The back half of a round robot's base needs a cover that comes off backward, with the front half and the body above left in place, for fuses and battery. 1,000 a year.

Heights are from the floor, distances from the robot's axis. The front half is 500 mm across outside and ends at the middle plane, but for two tabs on each side: 22 high and centred at 110 and 279, they reach 25 behind it onto the side brackets. The body above is equally round at its foot and begins at 313.
- Side brackets: faces 242.5 to each side, 44 wide, with M4 threads on their centre line, 15 behind the middle plane at heights of 157 and 253.
- A separate strip cover hides those screws: 30 wide from the joint backward, from 73 to 290 high, flush outside.
- Charge bracket: face 230 behind the axis, M3 threads 57 to each side at 155.
- Charging block: 56 × 168 with round ends, centred at 147, flush with the outside.

Feet and trolleys will knock it, and the robot crosses 10 mm sills.

It has to draw straight back, so nothing may hook under the body. The top edge ends plainly at 312.5 mm, leaving a 0.5 mm seam and no lip.

I mould it in ABS, 3 mm thick, which takes knocks and gives tabs and bosses in the same shot. The lower edge is 42 mm above the floor, well over the sills, and turns in by 8 mm to stiffen the free rim.

Each side is notched for the strip cover with 0.5 mm of gap. In the notch, two tabs reach forward onto the bracket's face, under the cover. Their 4.5 mm holes lie across the mould's pull, so they are drilled afterward.

At the back, two hollow bosses reach in to the charge bracket. Their M3 screws sit in 6.4 mm wells and are driven from outside. The opening for the charging block is 57 × 169 mm, again 0.5 mm clear all round.

The model, in FreeCAD:

```python
"""Rear skirt. It has no lip, and so comes off by itself for the fuses and the battery."""

import math
import FreeCAD as App
import Part
from FreeCAD import Vector

WALL = 3
SEAM = 0.5  # between neighbouring covers
DRAFT = 0.6  # the least draft of mouldings, in degrees
RUN_OUT = 50  # the bodies that the covers are cut from run on past their edges
BASE_R = 250
SKIRT_LOW = 42
BODY_LOW = 313
SKIRT_RIM = 8
SEAM_COVER_W = 30
SEAM_COVER_LOW = 73
SEAM_COVER_TOP = 290
TAB_Y, TAB_T, TAB_H = 242.5, 2.8, 22  # the skirts' screw tabs, under the seam covers
TAB_X = -SEAM_COVER_W / 2
REAR_TABS = (157, 253)
BLOCK_Z = 147
BLOCK_SIZE = (56, 168)
BLOCK_X = 230
TAIL_SCREW = (57, 155)
BRACKET_W = 44
X, Y, Z = Vector(1, 0, 0), Vector(0, 1, 0), Vector(0, 0, 1)
SIDES = (1, -1)


def tan(degrees):
    return math.tan(math.radians(degrees))


def rod(start, way, d, length):
    return Part.makeCylinder(d / 2, length, start, way)


def peg(tip, way, d, length, draft=1):
    """A moulded boss or core pin: d across at its tip, and wider by the draft along the way to its root."""
    return Part.makeCone(d / 2, d / 2 + length * tan(draft), length, tip, way)


def grown(size, by):
    return size[0] + 2 * by, size[1] + 2 * by


def rounded_rectangle(x, at, size, radius):
    """A wire across the X axis, with its centre and size given in Y and Z."""
    arcs = []
    for i, (sy, sz) in enumerate(((1, 1), (-1, 1), (-1, -1), (1, -1))):
        centre = Vector(x, at[0] + sy * (size[0] / 2 - radius), at[1] + sz * (size[1] / 2 - radius))
        angles = [math.radians(90 * i + a) for a in (0, 45, 90)]
        arcs.append([centre + Vector(0, radius * math.cos(a), radius * math.sin(a)) for a in angles])
    edges = []
    for i, arc in enumerate(arcs):
        edges.append(Part.Arc(*arc).toShape())
        edges.append(Part.LineSegment(arc[2], arcs[(i + 1) % 4][0]).toShape())
    return Part.Wire(edges)


def drum(inset):
    """The round body, with its turned-in lower edge."""
    low, top = SKIRT_LOW + inset, BODY_LOW - SEAM - inset
    body = rod(Vector(0, 0, low), Z, 2 * (BASE_R - inset), top - low)
    return body.makeFillet(7 - inset, [e for e in body.Edges if e.BoundBox.ZMax < low + 1])


def room():
    """The room inside, open below and above.

    A ledge is left inside this cover's top edge: 3 mm high, and 2.3 mm deep from the wall's inner face. The outside stays flush.
    """
    return [
        drum(WALL),
        rod(Vector(0, 0, SKIRT_LOW - RUN_OUT), Z, 2 * (BASE_R - SKIRT_RIM), RUN_OUT + 10),
        rod(Vector(0, 0, BODY_LOW - RUN_OUT), Z, 2 * (BASE_R - WALL - 2.3), 2 * RUN_OUT),
    ]


def skirt_tabs(heights):
    """Tabs that run from the wall onto the side brackets, under the seam covers."""
    tip, length = TAB_X + 10, 80
    inner, outer = TAB_Y + (10 + BRACKET_W / 2) * tan(DRAFT), TAB_Y + TAB_T - 14 * tan(DRAFT)
    size, widening = (outer - inner, TAB_H), length * tan(DRAFT)
    limit = rod(Vector(0, 0, 0), Z, 2 * BASE_R - WALL / 2, BODY_LOW)
    tabs = []
    for side in SIDES:
        for z in heights:
            at = (side * (inner + outer) / 2, z)
            end = rounded_rectangle(tip, at, size, 0.5)
            root = rounded_rectangle(tip - length, at, grown(size, widening), 0.5 + widening)
            tabs.append(Part.makeLoft([end, root], True, True).common(limit))
    return tabs


def tab_holes(heights):
    return [rod(Vector(TAB_X, -BASE_R, z), Y, 4.5, 2 * BASE_R) for z in heights]


def seam_notch(side, by=0.0):
    """Where the seam cover lies in the rear skirt."""
    width, height = grown((2 * SEAM_COVER_W, SEAM_COVER_TOP - SEAM_COVER_LOW), by)
    y = 235 if side > 0 else -260
    notch = Part.makeBox(width, 25, height, Vector(-width / 2, y, SEAM_COVER_LOW - by))
    return notch.makeFillet(10 + by, [e for e in notch.Edges if e.BoundBox.YLength > 20])


def block_window():
    """An upright slot through the wall."""
    width, height = grown(BLOCK_SIZE, SEAM)
    x, r = -240, width / 2
    low, high = BLOCK_Z - height / 2 + r, BLOCK_Z + height / 2 - r
    slot = Part.Wire([
        Part.LineSegment(Vector(x, r, low), Vector(x, r, high)).toShape(),
        Part.Arc(Vector(x, r, high), Vector(x, 0, high + r), Vector(x, -r, high)).toShape(),
        Part.LineSegment(Vector(x, -r, high), Vector(x, -r, low)).toShape(),
        Part.Arc(Vector(x, -r, low), Vector(x, 0, low - r), Vector(x, r, low)).toShape(),
    ])
    return Part.Face(slot).extrude(X * -15)


def tail_screw_wells():
    return [peg(Vector(-BLOCK_X - WALL, side * TAIL_SCREW[0], TAIL_SCREW[1]), -X, 6.4, 16) for side in SIDES]


drilled = True

skirt = drum(0).cut(room())
skirt = skirt.common(Part.makeBox(300 - SEAM / 2, 600, BODY_LOW, Vector(-300, -300, 0)))
skirt = skirt.cut([seam_notch(side, SEAM) for side in SIDES])
skirt = skirt.fuse(skirt_tabs(REAR_TABS)).removeSplitter()
skirt = skirt.cut(block_window())
for side in SIDES:
    at = Vector(-BLOCK_X, side * TAIL_SCREW[0], TAIL_SCREW[1])
    skirt = skirt.fuse(peg(at, -X, 11, 11.8))
    skirt = skirt.cut(rod(at, -X, 3.4, 5))
skirt = skirt.cut(tail_screw_wells())
if drilled:
    skirt = skirt.cut(tab_holes(REAR_TABS))

result = skirt.removeSplitter()
Part.show(result)
```
